This part ties a small servo's motor, shafts and potentiometer together; heights run from the servo's base, x from mid-case. Covers join it at 3.5 mm (lip 39.2 x 18.2, 0.8 high) and 24.4 mm (rebate 39.7 x 18.7, 0.6 deep), with 1.7 mm screws passing at (±17.9, ±7.4); at x 10.7 hangs a 16 mm motor, its face at 20.0 with two M1.6 screws at y ±5, its 3.5 mm pinion reaching 23.6 under a wheel of 7 mm bore, whose 1.5 mm pin needs a seat below 27.6; at x 1.7 a 15.6 mm wheel meets that pinion from 22.2 up, above a 4 mm bush, whose 2 mm pin reaches down to 20.3. At x -10.3 a bearing of 6 mm bore starts at 23.5 and pushes sideways with 166 N, over a 13 x 4.5 mm potentiometer with a 3.5 mm shaft and a 2 mm wide key toward -x, clamped by a 1.7 x 4 mm washer-head screw at x -1.9. A control board 16.2 mm wide lies from 3.2 to 4.0 and needs its long edges held from above; at the -x end the neck of a cable boot, 5.6 x 2.8 mm and centred at 2.5, is squeezed to 2.4 mm between this part and the bottom cover; 200,000 a year are needed.

One moulding has to hold every axis, so a 1.4 mm deck crosses the case, with the gear room above it and the motor and potentiometer below. Glass-filled nylon keeps the centres stiff with 1.1 mm walls below the deck, and 0.5 degrees of draft lets both cores pull straight.

A hood of 3.2 mm radius covers the motor pinion, clears the 7 mm bore by 0.3 mm and carries the short pin's socket. Its window opens down through the deck, so the lower core forms it without a slide.

The bearing stands on a 6.0 mm boss, bored 3.9 mm for the potentiometer's shaft. With 166 N acting 2.65 mm above the deck, its 6.8 mm foot sees about 16 MPa.

The upper lip has 0.1 mm of play, which would let the shafts lean. Six crush ribs bite 0.04 mm into the cover and centre it. Three more centre the potentiometer in its pocket.

CAD program (FreeCAD, mm):

```python
"""Middle case."""

import math
import FreeCAD as App
import Part
from FreeCAD import Vector

UP = Vector(0, 0, 1)
DOWN = Vector(0, 0, -1)
OUT_X = -10.3
OUT_TO_A, A_TO_B = 12.0, 9.0  # centre distances
A_X = OUT_X + OUT_TO_A
B_X = A_X + A_TO_B  # pin B and the motor
CASE_L, CASE_W, CORNER_R = 41.0, 20.0, 1.0
WALL, DRAFT, INSIDE_R = 1.1, 0.5, 0.3
CHAMFER = 0.3
LEAD_IN = 0.15
LOW_SEAM, TOP_SEAM = 3.5, 24.4
LIP_H, LIP_T, LIP_PLAY = 0.8, 0.85, 0.1
TOP_LIP_H = 0.6  # lower, as the output wheel turns over it
LOW_REBATE, TOP_REBATE = (39.4, 18.4), (39.7, 18.7)
CRUSH_R, CRUSH = 0.4, 0.04  # crush ribs, and how far they bite: they centre top cover and potentiometer without play
POST_X, POST_Y, POST_R = 17.9, 7.4, 1.9
POSTS = [(i * POST_X, j * POST_Y) for i in (-1, 1) for j in (-1, 1)]
SCREW_HOLE = 2.0
HEAD_BORE = 3.5
PIN_MEET = 14.0  # the core pins of the screw holes meet here
BASE_L = 40.6
BASE_WALL = 1.5
REST_X = -3.0
REST_Y = 7.5
REST_W = 0.9
WHEEL_ROOM = 0.25  # round the wheels
WHEEL_1 = (0.3, 51, -0.45, 0)  # module, teeth, shift, topped; shift and topped in modules
PIN_A_D = 2.0
PIN_A_L = 13.8
PIN_B_D = 1.5
PIN_A_Z, PIN_B_Z, PIN_FLOAT = 20.3, 26.0, 0.1  # the pins are needle rollers, whose lengths only go under size
END_FLOAT = 0.2
WHEEL_1_Z = 22.2
WHEEL_2_Z = 23.5
HAT_H = 6.2
HAT_DEPTH = 4.2
SPIGOT_2_H = HAT_H - HAT_DEPTH + 0.1  # its end is the gear's thrust face
PINION_2_Z = WHEEL_2_Z + HAT_H - SPIGOT_2_H
BUSH_D = 4.0
BUSH_H = 1.6
BUSH_Z = WHEEL_1_Z - BUSH_H
OUT_Z = 23.5
COLLAR_D = 6.8
BEARING_ID = 6.0
BEARING_W = 2.5
DECK_Z, DECK_T, PAD_H = 22.0, 1.4, 0.6
DECK_UNDER = DECK_Z - DECK_T
HOOD_R, HOOD_BORE, HOOD_ROOF, HOOD_TOP, SOCKET_R = 3.2, 4.1, 23.9, 24.9, 1.7
CRADLE_T, CRADLE_Z, CRADLE_END = 0.9, 9.0, 3.6
MOTOR_D = 16.0
MOTOR_Z = DECK_UNDER - PAD_H
MOTOR_BOSS_D, MOTOR_BOSS_H = 4.5, 0.9
MOTOR_SCREW_D = 1.6
MOTOR_SCREW_Y = 5.0
MOTOR_HEAD_Z = DECK_Z - 0.3  # the heads are sunk clear of gear 2
POT_D, POT_H, POT_SHAFT, POT_KEY = 13.0, 4.5, 3.5, 2.0
POT_Z = DECK_UNDER - POT_H
POT_PLAY, POT_PINCH = 0.1, 0.15  # it stands proud of its pocket, so that the screw clamps it
POT_SCREW_X = OUT_X + 8.4
POT_SCREW_D = 1.7
POT_SCREW_L = 4
BOARD_Z = 3.2
BOARD_T = 0.8
BOARD_W = 16.2
BOOT_Z = 2.5
NOTCH = (5.6, 2.4, 0.3)
NECK_L = (CASE_L - BASE_L) / 2 + BASE_WALL + 0.05
LEAN = math.tan(math.radians(DRAFT))


def tip_r(module, teeth, shift, topped):
    return module * (teeth / 2 + 1 + shift - topped)


def rounded(corners, z):
    """A closed outline of right-angled corners (x, y, radius) at height z."""
    points = [Vector(x, y, z) for x, y, r in corners]
    arcs = []
    for i, corner in enumerate(points):
        r = corners[i][2]
        back = (points[i - 1] - corner).normalize()
        ahead = (points[(i + 1) % len(points)] - corner).normalize()
        middle = corner + (back + ahead) * (r * (1 - math.sqrt(0.5)))
        arcs.append((corner + back * r, middle, corner + ahead * r))
    edges = []
    for i, arc in enumerate(arcs):
        edges.append(Part.LineSegment(arcs[i - 1][2], arc[0]).toShape())
        edges.append(Part.Arc(*arc).toShape())
    return Part.Wire(edges)


def plan(length, width, z, inset=0.0, radius=CORNER_R):
    """A rounded rectangle about the middle of the case, at height z."""
    x, y, r = length / 2 - inset, width / 2 - inset, radius - inset
    return rounded([(x, -y, r), (x, y, r), (-x, y, r), (-x, -y, r)], z)


def room_plan(length, width, z, inset=0.0):
    """The inside of a case part at height z, with a screw post in each corner."""
    x, y, r = length / 2 - inset, width / 2 - inset, INSIDE_R + 0.2 - inset
    post_r = POST_R + inset
    post_x, post_y = POST_X - post_r, POST_Y - post_r
    quarter = [(x, post_y, r), (post_x, post_y, post_r), (post_x, y, r)]
    corners = list(quarter)
    corners += [(-i, j, k) for i, j, k in reversed(quarter)]
    corners += [(-i, -j, k) for i, j, k in quarter]
    corners += [(i, -j, k) for i, j, k in reversed(quarter)]
    return rounded(corners, z)


def drafted(outline, length, width, z, height, end_r=0.0):
    """An outline drawn up (or down, if the height is negative), narrowing by the mould's draft, its far end rounded."""
    far = z + height
    prism = Part.makeLoft([outline(length, width, z), outline(length, width, far, abs(height) * LEAN)], True, True)
    if end_r:
        prism = prism.makeFillet(end_r, [e for e in prism.Edges if abs(e.CenterOfMass.z - far) < 0.01])
    return prism


def drafted_block(x1, x2, y1, y2, z, height, lean=LEAN):
    """A block drawn up or down from height z, narrowing by lean on each side."""
    wires = []
    for level, d in ((z, 0.0), (z + height, abs(height) * lean)):
        a, b, c, e = x1 + d, x2 - d, y1 + d, y2 - d
        wires.append(Part.makePolygon([Vector(a, c, level), Vector(b, c, level), Vector(b, e, level), Vector(a, e, level), Vector(a, c, level)]))
    return Part.makeLoft(wires, True, True)


def turned(points, x=0.0):
    """A round feature on an upright axis at x, from half its section: (radius, height) points."""
    corners = [Vector(x + r, 0, z) for r, z in points]
    return Part.Face(Part.makePolygon(corners + corners[:1])).revolve(Vector(x, 0, 0), UP, 360)


def hood_window(z, height):
    """The opening in deck and hood through which gear 1 reaches the motor pinion."""
    inset = height * LEAN
    left = B_X - SOCKET_R - 0.3
    wheel_r = tip_r(*WHEEL_1) + WHEEL_ROOM
    window = drafted_block(left, left + HOOD_R, -HOOD_R, HOOD_R, z, height)
    window = window.common(Part.makeCone(wheel_r, wheel_r - inset, height, Vector(A_X, 0, z)))
    bore = Part.makeCone(HOOD_BORE / 2, HOOD_BORE / 2 - inset, height, Vector(B_X, 0, z))
    bore.rotate(Vector(B_X, 0, z), UP, 150)
    return window.fuse(bore)


def pin_a_room():
    """Room for the free ends of pin A. Here it cuts only the pocket under the bush; the top cover holds the pin's other end."""
    top, r = PIN_A_Z + PIN_A_L + PIN_FLOAT, PIN_A_D / 2 + 0.05
    return turned([(0, PIN_A_Z), (r - 0.2, PIN_A_Z), (r, PIN_A_Z + 0.2), (r, top - 0.2), (r - 0.2, top), (0, top)], A_X)


rim, foot = TOP_SEAM + TOP_LIP_H, LOW_SEAM + LIP_H
case = drafted(plan, CASE_L, CASE_W, LOW_SEAM, TOP_SEAM - LOW_SEAM)
lip = Part.Face(plan(*[size - 2 * LIP_PLAY for size in TOP_REBATE], TOP_SEAM, radius=0.5)).extrude(UP * TOP_LIP_H)
lip = lip.makeChamfer(LEAD_IN, [e for e in lip.Edges if e.CenterOfMass.z > rim - 0.01])

# Crush ribs on the lip, in line with the shafts
rib_x, rib_y = [size / 2 + CRUSH - CRUSH_R for size in TOP_REBATE]
ribs = [(x, side * rib_y, 0) for x in (OUT_X, B_X) for side in (-1, 1)] + [(-rib_x, 0, 0), (rib_x, 0, 180)]
added = [lip]
for x, y, turn in ribs:
    added.append(Part.makeCylinder(CRUSH_R, TOP_LIP_H - CRUSH_R / 2, Vector(x, y, TOP_SEAM)))
    tip = Part.makeCone(CRUSH_R, CRUSH_R / 2, CRUSH_R / 2, Vector(x, y, rim - CRUSH_R / 2))
    tip.rotate(Vector(x, y, 0), UP, turn)
    added.append(tip)
case = case.fuse(added).removeSplitter()

# Rooms above and below the deck
case = case.cut(drafted(room_plan, *[size - 2 * (LIP_PLAY + LIP_T) for size in TOP_REBATE], rim, DECK_Z - rim, INSIDE_R))
case = case.cut(drafted(room_plan, CASE_L - 2 * WALL, CASE_W - 2 * WALL, LOW_SEAM, DECK_UNDER - LOW_SEAM, INSIDE_R))
case = case.cut(Part.Face(plan(*LOW_REBATE, LOW_SEAM, radius=0.5)).extrude(UP * LIP_H))
notch_w, notch_h, notch_r = NOTCH
notch = Part.makeBox(NECK_L, notch_w, notch_h, Vector(-CASE_L / 2, -notch_w / 2, BOOT_Z - notch_h / 2))
notch = notch.makeFillet(notch_r, [e for e in notch.Edges if e.BoundBox.XLength > NECK_L / 2])
case = case.cut(notch)
for x, y in POSTS:
    meet = Vector(x, y, PIN_MEET)
    case = case.cut(Part.makeCone(SCREW_HOLE / 2, SCREW_HOLE / 2 + (rim - PIN_MEET) * LEAN, rim - PIN_MEET, meet, UP))
    case = case.cut(Part.makeCone(SCREW_HOLE / 2, SCREW_HOLE / 2 + (PIN_MEET - foot) * LEAN, PIN_MEET - foot, meet, DOWN))

# Motor cradle, seating pads and board rests
cradle_h = DECK_UNDER - CRADLE_Z
inset = cradle_h * LEAN
inner_r = MOTOR_D / 2 + 0.1
outer_r = inner_r + CRADLE_T + 0.2
end = B_X - CRADLE_END
cradle = Part.makeCone(outer_r - inset, outer_r, cradle_h, Vector(B_X, 0, CRADLE_Z))
cradle = cradle.common(drafted_block(end - MOTOR_D, end, -MOTOR_D, MOTOR_D, DECK_UNDER, -cradle_h))
cradle = cradle.fuse(drafted_block(end - CRADLE_T - 0.2, end, -(CASE_W - WALL) / 2, (CASE_W - WALL) / 2, DECK_UNDER, -cradle_h))
cradle = cradle.cut(Part.makeCone(inner_r + inset, inner_r, cradle_h, Vector(B_X, 0, CRADLE_Z)))
case = case.fuse(cradle).removeSplitter()

pads = [
    Part.makeBox(4, 2 * MOTOR_SCREW_Y, PAD_H, Vector(B_X - 2, -MOTOR_SCREW_Y, MOTOR_Z)),
    Part.makeCylinder(2, PAD_H, Vector(B_X, -MOTOR_SCREW_Y, MOTOR_Z)),
    Part.makeCylinder(2, PAD_H, Vector(B_X, MOTOR_SCREW_Y, MOTOR_Z)),
    Part.makeCylinder(HOOD_R + 0.6, PAD_H, Vector(B_X, 0, MOTOR_Z)),
    Part.makeCylinder(BUSH_D / 2 + WALL, PAD_H, Vector(A_X, 0, MOTOR_Z)),
]
case = case.fuse(pads).removeSplitter()
bush_pad = Part.makeCylinder(BUSH_D / 2, PAD_H, Vector(A_X, 0, MOTOR_Z - PAD_H))
bush_pad = bush_pad.cut(Part.makeCylinder(MOTOR_D / 2 + 0.1 + CRADLE_T / 2, PAD_H, Vector(B_X, 0, MOTOR_Z - PAD_H)))
case = case.fuse(bush_pad).removeSplitter()

rests = []
rest_l, rest_h = BOARD_W / 2 - REST_Y, foot - BOARD_Z - BOARD_T
for side in (-1, 1):
    y = side * (REST_Y + 0.8)
    half = (REST_W + 0.3) / 2
    rests.append(drafted_block(REST_X - half, REST_X + half, y - 0.95, y + 0.95, DECK_UNDER, foot - DECK_UNDER))
    y = side * (REST_Y + BOARD_W / 2) / 2
    rests.append(Part.makeBox(REST_W, rest_l, rest_h, Vector(REST_X - REST_W / 2, y - rest_l / 2, foot - rest_h)))
case = case.fuse(rests).removeSplitter()

# Potentiometer pocket with its key slot, three crush ribs and screw boss
pocket_h = POT_H - POT_PINCH
inset = pocket_h * LEAN
centre = Vector(OUT_X, 0, DECK_UNDER)
outer_r, inner_r, boss_r = POT_D / 2 + 1.0, POT_D / 2 + POT_PLAY, POT_SCREW_D + 0.2
key = POT_KEY / 2 + POT_PLAY
pocket = Part.makeCone(outer_r, outer_r - inset, pocket_h, centre, DOWN)
pocket = pocket.fuse(Part.makeCone(boss_r, boss_r - inset, pocket_h, Vector(POT_SCREW_X, 0, DECK_UNDER), DOWN))
pocket = pocket.cut(Part.makeCone(inner_r, inner_r + inset, pocket_h, centre, DOWN))
pocket = pocket.cut(drafted_block(OUT_X - POT_D, OUT_X, -key, key, DECK_UNDER, -pocket_h, -LEAN))
case = case.fuse(pocket).removeSplitter()
added = []
for i in range(3):
    angle = math.radians(120 * i)
    r = POT_D / 2 - CRUSH + CRUSH_R
    x, y, z = OUT_X + r * math.cos(angle), r * math.sin(angle), DECK_UNDER - POT_H / 2
    added.append(Part.makeCylinder(CRUSH_R, POT_H / 2, Vector(x, y, z)))
    added.append(Part.makeCone(CRUSH_R / 2, CRUSH_R, 2 * CRUSH_R, Vector(x, y, z - 2 * CRUSH_R)))
case = case.fuse(added).removeSplitter()
case = case.cut(Part.makeCylinder(0.4 * POT_SCREW_D, POT_SCREW_L + 0.9, Vector(POT_SCREW_X, 0, POT_Z)))

# Boss that the lower bearing pushes on, bored for the potentiometer's shaft
top, journal, bore = OUT_Z + BEARING_W - END_FLOAT, BEARING_ID / 2, POT_SHAFT / 2 + 2 * POT_PLAY
boss = turned([(0, DECK_Z), (COLLAR_D / 2, DECK_Z), (COLLAR_D / 2, OUT_Z), (journal, OUT_Z), (journal, top - CHAMFER), (journal - CHAMFER, top), (0, top)], OUT_X)
case = case.fuse(boss).removeSplitter()
case = case.cut(Part.makeCone(bore + (top - DECK_UNDER) * LEAN, bore, top - DECK_UNDER, centre))
case = case.cut(Part.makeCone(bore + 0.4, bore, 0.4, centre))

# Hood that covers the motor pinion and carries pin B; the motor's holes; seats of the bush and pin B
hood = Part.makeCylinder(HOOD_R, HOOD_TOP - DECK_Z, Vector(B_X, 0, DECK_Z))
hood = hood.cut(Part.makeBox(HOOD_R, 2 * HOOD_R, HOOD_TOP - DECK_Z, Vector(B_X - SOCKET_R - HOOD_R, -HOOD_R, DECK_Z)))
socket = Part.makeCylinder(SOCKET_R - 0.05, PINION_2_Z - HOOD_TOP, Vector(B_X, 0, HOOD_TOP))
case = case.fuse([hood, socket]).removeSplitter()
case = case.cut(hood_window(MOTOR_Z, HOOD_ROOF - MOTOR_Z))
case = case.cut(Part.makeCylinder(MOTOR_BOSS_D / 2 + 0.03, MOTOR_BOSS_H + 0.1, Vector(B_X, 0, MOTOR_Z)))
for y in (-MOTOR_SCREW_Y, MOTOR_SCREW_Y):
    case = case.cut(Part.makeCylinder(MOTOR_SCREW_D / 2 + 0.1, DECK_Z - MOTOR_Z, Vector(B_X, y, MOTOR_Z)))
    case = case.cut(Part.makeCylinder(HEAD_BORE / 2, DECK_Z - MOTOR_HEAD_Z, Vector(B_X, y, MOTOR_HEAD_Z)))
for x, bore, floor, mouth in ((A_X, BUSH_D, BUSH_Z, DECK_Z), (B_X, PIN_B_D, PIN_B_Z, PINION_2_Z)):
    case = case.cut(Part.makeCylinder(bore / 2, mouth - floor, Vector(x, 0, floor)))
    case = case.cut(Part.makeCone(bore / 2, bore / 2 + LEAD_IN, LEAD_IN, Vector(x, 0, mouth - LEAD_IN)))
case = case.cut(pin_a_room())

result = case.removeSplitter()
Part.show(result)
```
